As the first wheel of a servo's gear train, this part turns at about 2,900 rpm and should be quiet. A 9-tooth brass pinion (module 0.3, 20 degrees, shift 0.45) drives it with 8.2 mN m at stall, 9.0 mm away, though moulded seats may bring the axes 0.06 mm closer. It passes the torque to a steel pinion whose 11 teeth of module 0.3, shift 0.4, are turned down to 3.6 mm and run up through it to a shoulder 1.4 mm above its underside; the floor is 0.1 mm below that underside, another wheel turns 1.8 mm above it, and the lane in which it is fitted is 16.2 mm wide. The maker needs 100,000 a year at 0 to 50 °C.

Acetal runs quietly against brass, and the load allows it: 8.2 / 1.35 = 6.1 N on a 1.1 mm face is 6.1 / (1.1 x 0.3) x 3 = 55 MPa at stall, and such peaks are short.

The centres give 51 teeth. A shift of -0.45 matches the pinion's and keeps the distance standard; the tips come to 15.6 mm and pass the lane. I thin the teeth so that the pair has 0.054 mm of backlash. Axes 0.06 mm closer use up 2 x 0.06 x tan 20° = 0.044 of it. From 20 to 50 °C the wheel's radius grows by 7.65 x 0.00011 x 30 = 0.025 mm, while the glass-filled nylon case moves the axes about 9.0 x 0.00003 x 30 = 0.008 apart; the difference takes another 2 x 0.017 x tan 20° = 0.012. That is 0.002 more than is left, but the steel pinion can shift 0.01 mm on its pin, which gives back 0.007. The remaining 0.005 is little for the wheel's own run-out, so the first mouldings must be tried at 50 °C in a case with its axes at their closest, and the teeth thinned further if they bind.

The hub is 6.0 mm across and 1.4 thick, and the toothed rim stands 0.3 mm off its underside, clear of the floor. The bore copies the steel teeth with 0.02 mm of interference, so the torque goes through tooth flanks and doesn't rely on a press fit that creeps. A ring gate round the bore fills the part evenly, and it shrinks round.

CAD program (CadQuery, mm):

```python
"""Wheel A."""

import math
import cadquery as cq

STAGE_1, STAGE_2 = (0.3, 9, 51, 0.45, 20), (0.3, 11, 49, 0.4, 20)
BACKLASH = 0.05  # modules off each gear's teeth
WHEEL_A_BACKLASH = 0.13


def pinion(stage):
    return stage[0], stage[1], stage[3], stage[4]


def wheel(stage):
    return stage[0], stage[2], -stage[3], stage[4]


def tip_d(gear):
    module, teeth, shift, _ = gear
    return module * (teeth + 2 + 2 * shift)


WHEEL_A_W, WHEEL_A_HUB_D, WHEEL_A_HUB_L = 1.1, 6.0, 1.4
SPIGOT_A_D = 3.6
SPIGOT_A_PRESS = 0.02


def teeth(gear, tip=None, backlash=BACKLASH):
    """An involute spur gear's outline, with a tooth on +x."""
    module, count, shift, pressure_angle = gear
    alpha = math.radians(pressure_angle)
    pitch_r = module * count / 2
    base_r, root_r, tip_r = pitch_r * math.cos(alpha), pitch_r - module * (1.25 - shift), (tip or tip_d(gear)) / 2
    thickness = module * (math.pi / 2 + 2 * shift * math.tan(alpha) - backlash)

    def half(r):
        a = math.acos(min(base_r / r, 1))
        return thickness / (2 * pitch_r) + math.tan(alpha) - alpha - math.tan(a) + a

    def point(r, angle):
        return r * math.cos(angle), r * math.sin(angle)

    foot_r = max(base_r, root_r)
    radii = [foot_r + (tip_r - foot_r) * (k / 4) ** 1.5 for k in range(5)]
    step = 2 * math.pi / count
    outline = cq.Workplane("XY").moveTo(*point(root_r, -half(foot_r)))
    for k in range(count):
        mid = k * step
        if foot_r > root_r:
            outline = outline.lineTo(*point(foot_r, mid - half(foot_r)))
        outline = (
            outline.spline([point(r, mid - half(r)) for r in radii[1:]], includeCurrent=True)
            .threePointArc(point(tip_r, mid), point(tip_r, mid + half(tip_r)))
            .spline([point(r, mid + half(r)) for r in radii[-2::-1]], includeCurrent=True)
        )
        if foot_r > root_r:
            outline = outline.lineTo(*point(root_r, mid + half(foot_r)))
        outline = outline.threePointArc(
            point(root_r, mid + step / 2), point(root_r, mid + step - half(foot_r))
        )
    return outline.close()


# the fast wheel, in acetal to run quietly; its hub lies between the floor and the steel pinion's shoulder
rim = (
    teeth(wheel(STAGE_1), backlash=WHEEL_A_BACKLASH)
    .extrude(WHEEL_A_W)
    .translate((0, 0, WHEEL_A_HUB_L - WHEEL_A_W))
)
hub = cq.Workplane("XY").circle(WHEEL_A_HUB_D / 2).extrude(WHEEL_A_HUB_L)
spigot = teeth(pinion(STAGE_2), tip=SPIGOT_A_D).val().scale(1 - SPIGOT_A_PRESS / SPIGOT_A_D)
socket = cq.Workplane(obj=spigot).toPending().extrude(WHEEL_A_HUB_L)

result = rim.union(hub).cut(socket)
```
